The cutting head of a remote-controlled mower swings up and down on two pins. Each pin is held in a fork made of two equal lugs, and this is one of those lugs.

Positions are in mm forward and up from the axis of the chassis beam that carries it:

- Beam: 40 mm square, running straight through the lug.
- Pivot pin: 20 mm, at (130, 60).
- Stop bar: 16 mm, at (77, 25). It ends the head's travel.
- The pin is kept in by a flag with one M6 screw, 24 mm from the pin, toward the beam and 25° below horizontal.

If the lift actuator drives the head against its stops, each lug takes 3.5 kN at the stop bar and up to 4.3 kN at the pin. If the machine turns with the head against an obstacle, the head pushes one lug of each fork sideways at the pin, with about 500 N. The place is muddy and gets hosed. We need 800 lugs a year.

The large loads lie in the plane of the lug, and the sideways push is small, so a flat plate is enough: 6 mm S355, laser cut. It slides over the beam through a 40.4 mm square opening and is welded round it. The opening alone lets the lug tip by 0.7° either way, which is 1.8 mm at the pin, and the pin's hole has only 0.2 mm of play. So one straight 20 mm bar goes through the pin holes of all four lugs and stays there until they are welded. Two equal blocks hold it parallel to the beam, with its axis 60 mm above the beam's, or all four could still tip together.

The pin hole is 20.2 mm in an eye of 50 mm. The two sides of the eye give 2 × 14.9 × 6 = 179 mm², so 4.3 kN makes 24 MPa. Pressure on the hole is 4,300 / (20 × 6) = 36 MPa.

The sideways push acts 110 mm ahead of the beam's face. Even if only the beam's 40 mm of height carries it, the plate sees 500 × 110 / (40 × 6² / 6) = 229 MPa there, below the 355 MPa at which it yields.

From the eye the plate widens toward the beam. The 16.2 mm hole for the stop bar lies inside that web. A tapped M6 hole takes the flag's screw. The lug is the same from both faces, so one part serves all four places.

The model, in OpenSCAD:

```openscad
// Pivot lug, in the machine's coordinates: the sketch's x runs to the rear and its y up, and the beam's axis lies at (-45, 135).

$fn = 96;

BEAM = 40;
BEAM_R = 4;
FRONT_BEAM = [-45, 135];
PIVOT = [-175, 195];
PLATE_T = 6;
LIFT_PIN_D = 20;
FLAG_REACH = 24;
FLAG_TURN = -25;
LIFT_STOP = [-122, 160];
STOP_BAR = [16, 50];

function unit(v) = v / norm(v);

// The arc that rounds corner p between its neighbours a and b.
function corner(a, p, b, r) =
    r == 0 ? [p] :
    let (
        u = unit(a - p),
        v = unit(b - p),
        half = acos(u * v) / 2,
        centre = p + unit(u + v) * r / sin(half),
        start = p + u * r / tan(half) - centre,
        from = atan2(start[1], start[0]),
        sweep = sign(cross(p - a, b - p)) * (180 - 2 * half),
        steps = ceil(abs(sweep) * $fn / 360)
    )
    [for (i = [0 : steps]) centre + r * [cos(from + sweep * i / steps), sin(from + sweep * i / steps)]];

// A polygon with round corners: one radius for each.
module rounded(points, radii) {
    n = len(points);
    polygon([
        for (i = [0 : n - 1])
            each corner(points[(i + n - 1) % n], points[i], points[(i + 1) % n], radii[i])
    ]);
}

module hole(at, diameter) {
    translate(at) circle(d = diameter);
}

module beam_hole(at) {
    translate(at)
        offset(r = BEAM_R)
            square(BEAM + 0.4 - 2 * BEAM_R, center = true);
}

module pin_holes(at, diameter, turn) {
    hole(at, diameter + 0.2);
    hole(at + FLAG_REACH * [cos(turn), sin(turn)], 6);
}

module lug() {
    y = FRONT_BEAM[0];
    z = FRONT_BEAM[1];
    linear_extrude(height = PLATE_T)
        difference() {
            union() {
                rounded(
                    [
                        [y + 32, z - 32],
                        [y + 32, z + 32],
                        [y - 40, z + 32],
                        PIVOT + [8, 22],
                        PIVOT + [-12, -20],
                        [y - 32, z - 32]
                    ],
                    [6, 6, 20, 0, 0, 20]
                );
                translate(PIVOT) circle(r = 25);
            }
            beam_hole(FRONT_BEAM);
            pin_holes(PIVOT, LIFT_PIN_D, FLAG_TURN);
            hole(LIFT_STOP, STOP_BAR[0] + 0.2);
        }
}

lug();
```
